An 11 kg pool robot is lifted by a hollow band across its front. The band is open below, and this part closes it and gives the fingers a smooth hold.

- Datum: end face of the middle of five screw bosses that point down inside the band.
- Bosses: at 0, ±36 and ±72 mm across, 7.4 mm in diameter, piloted for 3.5 mm thread-forming screws.
- Room at the centre: 30 mm ahead of the boss line and 21 mm behind. At 106 mm to either side: 21 mm ahead and 27 mm behind.
- Roof of the hollow, within 80 mm of the centre: at least 7.5 mm above the datum 10 mm ahead of the boss line, and 14 mm 10 mm behind it. It falls to about 3 mm at the front edge.
- Under both ends of this part: the rim of a plastic liner, its top 6 mm below the datum.
- Load: 220 N upward from one hand, anywhere along the middle.
- Screw heads must not touch the fingers.
- Wet hands, pool water, sunlight from below only.
- 40,000 a year.

The hand pushes this part up against the bosses, so they carry the load and the screws only keep it in place. If three bosses share 220 N, each takes 73 N on about 31 mm², or 2.4 MPa.

PC-ABS is tough enough for knocks and is injection moulded between two plates. The plate is 212 mm long, 3 mm thick and about 45 mm deep. With 220 N over a 90 mm hand and 36 mm between bosses, the bending moment is about 320 N mm, and the plate alone sees 5 MPa. Four long ribs, 9 to 13 mm high, add stiffness inside the hollow.

The underside curls up at the front on a 30 mm radius, so the fingers meet no edge. Each seat is 5.8 mm above the underside, which clears the liner by 0.2 mm. A counterbore of 8 mm sinks the screw head and leaves 2.3 mm of plastic under it.

CAD program (CadQuery, mm):

```python
"""Handle grip, drawn in the robot's coordinates: the brief's datum is at x = -174, y = 0, z = 206.2. Front is -x, up is +z."""

import math
import cadquery as cq

FINE_DRAFT = 0.6
ST35 = (3.5, 2.8, 3.9, 7.4)
CLEAR = 2
SKIN = 2.8
FRONT_DECK = 203
GRIP_X = -174
GRIP_SCREWS = (-72, -36, 0, 36, 72)


def post(d, z0, z1, at=(0, 0), draft=FINE_DRAFT):
    """A round boss or core pin: d across at z0, narrowing toward z1."""
    height = z1 - z0
    return cq.Solid.makeCone(d / 2, d / 2 - height * math.tan(math.radians(draft)), height, cq.Vector(*at, z0))


def hole(screw, z0, z1, at):
    return cq.Workplane("XY", origin=(*at, z0)).circle(screw[CLEAR] / 2).extrude(z1 - z0)


def slab(length, width, z0, z1, at=(0, 0), draft=FINE_DRAFT):
    """A rectangular pad, rib or pocket: length by width at z0, narrowing toward z1."""
    return cq.Workplane("XY", origin=(*at, z0)).rect(length, width).extrude(z1 - z0, taper=draft)


GRIP_Y, GRIP_CURL_X, GRIP_CURL_R = 106, -186, 30
GRIP_WALL, GRIP_RIB, GRIP_RIBS = 3, 1.8, ((-10, 9), (0, 9), (10, 13), (16, 13))  # ribs: place from the screw line, height


def over_grip(wall):
    """All above the grip's underside, which curls up to the band's front edge."""
    z = FRONT_DECK - SKIN + 0.2
    r = GRIP_CURL_R - wall
    return (
        cq.Workplane("XZ", origin=(GRIP_CURL_X, 0, z + GRIP_CURL_R))
        .moveTo(80, -r)
        .lineTo(0, -r)
        .threePointArc((-r, 0), (0, r))
        .lineTo(80, r)
        .close()
        .extrude(150, both=True)
    )


z = FRONT_DECK - SKIN + 0.2
grip = (
    cq.Workplane("XY", origin=(0, 0, z - 1))
    .moveTo(-193, -GRIP_Y)
    .threePointArc((-202, 0), (-193, GRIP_Y))
    .lineTo(-149, GRIP_Y)
    .threePointArc((-155, 0), (-149, -GRIP_Y))
    .close()
    .extrude(12)
    .intersect(over_grip(0))
    .cut(over_grip(GRIP_WALL))
)
for x, height in GRIP_RIBS:
    length = 2 * GRIP_SCREWS[-1] + (14 if x else 0)
    grip = grip.union(slab(GRIP_RIB, length, z + GRIP_WALL, z + GRIP_WALL + height, (GRIP_X + x, 0)))
for y in GRIP_SCREWS:
    grip = (
        grip.union(slab(20, GRIP_RIB, z + GRIP_WALL, z + 5.8, (GRIP_X, y)))
        .union(cq.Workplane(obj=post(12.6, z + 1, z + 5.8, (GRIP_X, y), 3)))
        .cut(cq.Workplane(obj=post(10, z + 5.8, z + 14, (GRIP_X, y), -3)))
        .cut(cq.Workplane(obj=post(8.2, z - 1, z + 3.5, (GRIP_X, y), 3)))
        .cut(hole(ST35, z, z + 7, (GRIP_X, y)))
    )

result = grip
```
